Two of these hold the sloping front panel of a small robot, which meets a wall first when the robot drives nearly square at it. Origin: the fixing hole on the deck's top face; y forward, z up, in mm.

- Deck: flat, 2 thick, with an M3 clearance hole at the origin. It ends at y 5.9.
- Panel: 1.6 thick, leaning back 30 degrees from vertical. Its 3.2 hole meets the panel's rear face at y 30.2, z −7.8, in line with the deck's hole.
- The lower edge of the panel's front face is at z −23.4.
- Worst load: an estimated 170 N rearward on one bracket, at that lower edge, when the robot hits a wall with a corner. No lasting bend is allowed.
- A moving track passes 16 to the outboard side of the holes.
- A circuit board lies 21.6 above the deck.
- Quantity: 4,000 a year.

The wall hit sets the section. The load acts 25 mm below the middle of the bracket's foot, so the bending moment is 170 × 25 = 4,250 N mm where the foot leaves the deck.

A strip 16 mm wide and 3 mm thick has a section modulus of 24 mm³ and sees 177 MPa, plus 170 / 48 mm² = 4 MPa of direct push. 5052-H32 typically yields at 193, but the sheet is only guaranteed to 159. The 181 MPa is 14% above that, so a bracket of this aluminium could keep a bend after the worst hit. The bracket is therefore made of S235 steel, zinc plated after bending: it yields at 235 or more, 30% above the 181. It weighs 16.5 g, 11 g more than in aluminium. At 2 mm the stress would be about 400 MPa, and the bracket would fold. The width leaves 8 mm to the track.

It is laser-cut and bent once, by 60 degrees, which brings the leg parallel to the panel's rear face. The inside radius is 4 mm.

Each end has a 3.4 mm hole for an M3 screw, 5.5 mm from the edge. The corners are rounded to 2 mm, since pupils handle the part.

CAD program (FreeCAD, mm):

```python
"""Face bracket. The foot's underside lies on z = 0, the knee at y = 0; the leg slopes down with the face board.

The brief's origin, the fixing hole on the deck, lies at y = -24 here. DECK_Z and FACE_TOP (y, z) are places in the whole robot.
"""

import math
import FreeCAD as App
import Part
from FreeCAD import Vector

DRAFT = 1
DECK_Z = 50
FACE_TOP = (61.8, 96.8)
FACE_LEAN = 30
FACE_SCREW_Y = -63
BRACKET_W, BRACKET_T, BRACKET_R, BRACKET_FOOT, BRACKET_END, BRACKET_CORNER = 16, 3, 4, 24, 5.5, 2  # in S235 steel they bear a corner's knock on a wall at full speed
M3_CLEAR = 3.4


def drafted(height, angle=DRAFT):
    return height * math.tan(math.radians(angle))


BRACKET_LEG = -FACE_SCREW_Y - (FACE_TOP[1] - DECK_Z - BRACKET_T) / math.cos(math.radians(FACE_LEAN))  # from the knee, where the two outer faces meet, to the face's screw

down = Vector(0, math.sin(math.radians(FACE_LEAN)), -math.cos(math.radians(FACE_LEAN)))
inward, knee = Vector(0, down.z, -down.y), Vector(0, 0, BRACKET_T)
toe, heel = knee + down * (BRACKET_LEG + BRACKET_END), -BRACKET_FOOT - BRACKET_END
inner_knee = Vector(0, -drafted(BRACKET_T, (90 - FACE_LEAN) / 2), 0)

points = [Vector(0, heel, 0), inner_knee, toe + inward * BRACKET_T, toe, knee, Vector(0, heel, BRACKET_T)]
section = Part.Face(Part.makePolygon(points + points[:1]))
section.translate(Vector(-BRACKET_W / 2, 0, 0))
bracket = section.extrude(Vector(BRACKET_W, 0, 0))

for corner, radius in ((inner_knee, BRACKET_R), (knee, BRACKET_R + BRACKET_T)):
    bracket = bracket.makeFillet(radius, [e for e in bracket.Edges if (e.CenterOfMass - corner).Length < 0.001])
bracket = bracket.makeFillet(BRACKET_CORNER, [e for e in bracket.Edges if abs(e.Length - BRACKET_T) < 0.001 and isinstance(e.Curve, Part.Line)])

screw = knee + down * BRACKET_LEG
for place, axis in ((Vector(0, -BRACKET_FOOT, 0), Vector(0, 0, 1)), (screw, inward)):
    bracket = bracket.cut(Part.makeCylinder(M3_CLEAR / 2, 4 * BRACKET_T, place - axis * (2 * BRACKET_T), axis))

result = bracket
Part.show(result)
```
